Over the full length of a robot's roller brush goes a guard that stops thrown water while the operator still sees the bristles turn. Take the brush's axis as datum, with u up the 39° slope to the beam behind it and v square to that. The brush has a radius of 65 mm. The beam's top is at v 20, from u 76 to 101, with M4 threads at u 92.5; from the middle they lie at ±7, -47, -61, ±135, ±281, ±295 and ±410 mm along the beam, which is aluminium. Drive cases stand at both ends, 1,026 mm apart. Sun heats everything by some 50 °C. A push of 100 N, spread along the front edge, must not break it. One per robot, 100 a year.

It has to be clear and tough, so I use 2 mm polycarbonate, routed flat and bent hot over a form. Plain polycarbonate yellows and turns brittle in the sun, so the sheet is a UV-protected grade. Both faces are protected, so it doesn't matter which lies up when it is routed. The protection is a co-extruded layer, which bends hot with the sheet; a hard coat would crack. At 100 a year a simple form is all the tooling it needs.

From the beam it turns up in a tight bend and then follows the brush at an inner radius of 81 mm, 16 mm off the bristles. It ends 153° round from the beam's direction; with the slope, that is a little below the axis in front.

Heat decides the fits. Polycarbonate grows about 42 millionths per degree more than aluminium: 0.86 mm at the outermost hole over 50 °C. The holes are therefore 5.5 mm for M4 screws, with 0.75 mm all round; the last 0.1 mm squeezes the sheet by less than 1 MPa. The sheet is 1,022 mm long and keeps 2 mm from each case. The 100 N push, at most 160 mm from the foot, bends it to about 24 MPa.

CAD program (FreeCAD, mm):

```python
"""Guard."""

import math
import FreeCAD as App
import Part
from FreeCAD import Vector

SIDES = (-1, 1)  # left, right
CLEAR = {3: 3.4, 4: 4.5, 5: 5.5, 6: 6.6, 8: 8.4, 12: 12.5}  # clearance holes
BEAM_U, BEAM_W, BEAM_H, BEAM_HALF = 88.5, 25, 40, 513
BEAM_REAR = BEAM_U + BEAM_W / 2
BEAM_TOP = BEAM_H / 2
GUARD_R, GUARD_T, GUARD_BEND, GUARD_FLAT, GUARD_END = 83, 2, 6.5, 4, 153
GUARD_TOP = BEAM_TOP + GUARD_T
CLAMP_U = 92.5
CLAMP_SCREW = 7
TABS_Y, TEE_Y, FEED_TEE = (-410, -135, 135, 410), 288, (128, -54)
CLAMP_HOLES = [*TABS_Y, *(y + s * CLAMP_SCREW for y in (-TEE_Y, TEE_Y, 0, FEED_TEE[1]) for s in SIDES)]


def polar(radius, degrees, centre):
    return centre + Vector(radius * math.cos(math.radians(degrees)), 0, radius * math.sin(math.radians(degrees)))


def rolled(start, heading, t, steps):
    """The section of sheet that lies right of a path of lengths and bends (degrees to the left, radius)."""
    at = start
    first = Part.LineSegment(at, polar(t, heading - 90, at)).toShape()
    left, right = [], []
    for step in steps:
        if isinstance(step, tuple):
            turn, radius = step
            side = math.copysign(1, turn)
            centre = polar(radius, heading + 90 * side, at)
            for edges, r in ((left, radius), (right, radius + side * t)):
                points = [polar(r, heading - 90 * side + turn * f, centre) for f in (0, 0.5, 1)]
                edges.append(Part.Arc(*points).toShape())
            heading += turn
            at = polar(radius, heading - 90 * side, centre)
        else:
            for edges, p in ((left, at), (right, polar(t, heading - 90, at))):
                edges.append(Part.LineSegment(p, polar(step, heading, p)).toShape())
            at = polar(step, heading, at)
    last = Part.LineSegment(at, polar(t, heading - 90, at)).toShape()
    return Part.Face(Part.Wire([first, *right, last, *reversed(left)]))


GUARD_FOOT = math.sqrt((GUARD_R + GUARD_BEND) ** 2 + GUARD_FLAT ** 2 - (GUARD_TOP + GUARD_BEND) ** 2)
GUARD_START = math.degrees(math.atan2(GUARD_TOP + GUARD_BEND, GUARD_FOOT) + math.atan2(GUARD_FLAT, GUARD_R + GUARD_BEND))

# Clear polycarbonate sheet, both faces with a co-extruded UV layer
path = [BEAM_REAR - GUARD_FOOT, (GUARD_START - 90, GUARD_BEND + GUARD_T), GUARD_FLAT, (GUARD_END - GUARD_START, GUARD_R - GUARD_T), 3]
section = rolled(Vector(BEAM_REAR, -(BEAM_HALF - 2), BEAM_TOP), 180, GUARD_T, path)
guard = section.extrude(Vector(0, 2 * (BEAM_HALF - 2), 0))
holes = [Part.makeCylinder(CLEAR[5] / 2, GUARD_T + 2, Vector(CLAMP_U, y, BEAM_TOP - 1)) for y in CLAMP_HOLES]
guard = guard.cut(Part.makeCompound(holes))

result = guard
Part.show(result)
```
